- Outer trim of a scooter's motor wheel; it turns with the rim and covers the hub.
- Datum: the rim's outer face, a flat ring out to 140 mm in diameter, where the tyre begins.
- Inside that ring, a recess 110 mm in diameter and 1 mm deep. In its middle a bearing boss rises 4.5 mm above the datum, 39 mm across at its top and 47 at its foot.
- Three M4 threads on a 124 mm circle, 120 degrees apart.
- The rim sheds motor heat, so leave at least a fifth of the recess open to the air.
- Knocks from kerbs and shoes, sun, rain; white; 40,000 a year.

White trim in the sun points to ASA, which keeps its colour better than ABS, and the quantity pays for an injection mould. A shallow dome, 2.2 mm thick, rises 9 mm above the rim's face. Its underside clears the bearing boss by 1.4 mm at the boss's edge, and the curve stiffens it against knocks.

Six rounded windows between the spokes open a little over a quarter of the recess. A low ring under the dome, about 109 mm across, centres the cap in the 110 mm recess and stops 0.2 mm short of its floor, so the flange seats first.

That flange is flat for three M4 button heads in 4.5 mm holes. It ends at 137 mm, clear of the tyre. Windows, holes and ring all lie along the mould's opening, so no slides are needed.

The model, in FreeCAD:

```python
"""Hub cap. A dome with six windows between its spokes.
Z points outward along the axle; the rim's outer face, the datum, lies at z = 22.5."""

import math
import FreeCAD as App
import Part
from FreeCAD import Vector

CLEARANCE = {3: 3.4, 4: 4.5, 6: 6.6, 8: 9}
FLANGE_R = 70
FLANGE_OUT = 22.5
SCREW_R, COVER_SCREWS, CAP_SCREWS = 62, 6, 3
RIM_WEB = 21.5
CAP_PILOT_R = 55
CAP_T, CAP_CREST = 2.2, 31.5
AXLE = Vector(0, 0, 1)


def polar(r, degrees):
    return r * math.cos(math.radians(degrees)), r * math.sin(math.radians(degrees))


CAP_HOLES = [polar(SCREW_R, 360 * k / CAP_SCREWS + 180 / COVER_SCREWS) for k in range(CAP_SCREWS)]


def revolved_dome(top, points):
    """A dome with its crest at z = top, its arc ending at the first of the (r, z) points.
    The other points carry the profile on, back to the axis."""
    r, z = points[0]
    h = top - z
    radius = (r**2 + h**2) / (2 * h)
    half = math.asin(r / radius) / 2
    crest_point = Vector(0, 0, top)
    middle = Vector(radius * math.sin(half), 0, top - radius * (1 - math.cos(half)))
    dome = Part.Arc(crest_point, middle, Vector(r, 0, z)).toShape()
    outline = Part.makePolygon([Vector(x, 0, y) for x, y in points] + [crest_point])
    face = Part.Face(Part.Wire([dome] + outline.Edges))
    return face.revolve(Vector(0, 0, 0), AXLE, 360)


def hub_cap_hollow():
    """The room under the cap's dome and round its pilot ring."""
    return revolved_dome(CAP_CREST - CAP_T, [
        (CAP_PILOT_R - 2, FLANGE_OUT + 0.45), (CAP_PILOT_R - 1.8, RIM_WEB + 0.2),
        (CAP_PILOT_R - 0.5, RIM_WEB + 0.2), (CAP_PILOT_R - 0.3, FLANGE_OUT),
        (FLANGE_R, FLANGE_OUT), (FLANGE_R, 0), (0, 0)])


def window_outline(inset, z):
    """The window's outline at height z, with 4 mm corners, drawn in by inset."""
    slope = math.atan2(15 - 5, 47 - 24)
    slant = math.degrees(slope)
    x1, x2 = 24 + 4, 47 - 4
    y1 = 5 + (x1 - 24) * math.tan(slope) - 4 / math.cos(slope)
    y2 = 5 + (x2 - 24) * math.tan(slope) - 4 / math.cos(slope)
    # centre of each corner, and the angles at which its arc starts and ends
    corners = [(x1, -y1, 180, 270 - slant), (x2, -y2, 270 - slant, 360),
               (x2, y2, 0, 90 + slant), (x1, y1, 90 + slant, 180)]
    arcs = []
    for x, y, start, end in corners:
        arcs.append([Vector(x, y, z) + Vector(*polar(4 - inset, a), 0)
                     for a in (start, (start + end) / 2, end)])
    edges = []
    for k, arc in enumerate(arcs):
        edges.append(Part.Arc(*arc).toShape())
        edges.append(Part.LineSegment(arc[2], arcs[(k + 1) % 4][0]).toShape())
    return Part.Wire(edges)


t, base, crest = CAP_T, FLANGE_OUT, CAP_CREST
cap = revolved_dome(crest, [
    (CAP_PILOT_R, base + t), (FLANGE_R - 2.2, base + t), (FLANGE_R - 1.5, base + t - 0.7),
    (FLANGE_R - 1.45, base), (FLANGE_R - 1.45, RIM_WEB), (0, RIM_WEB)])
cap = cap.cut(hub_cap_hollow())

window = Part.makeLoft([window_outline(0, crest),
                        window_outline(9 * math.tan(math.radians(2)), crest - 9)], True, True)
for k in range(6):
    cap = cap.cut(window.rotated(Vector(0, 0, 0), AXLE, 60 * k))

for x, y in CAP_HOLES:
    cap = cap.cut(Part.makeCylinder(CLEARANCE[4] / 2, t, Vector(x, y, base)))

result = cap
Part.show(result)
```
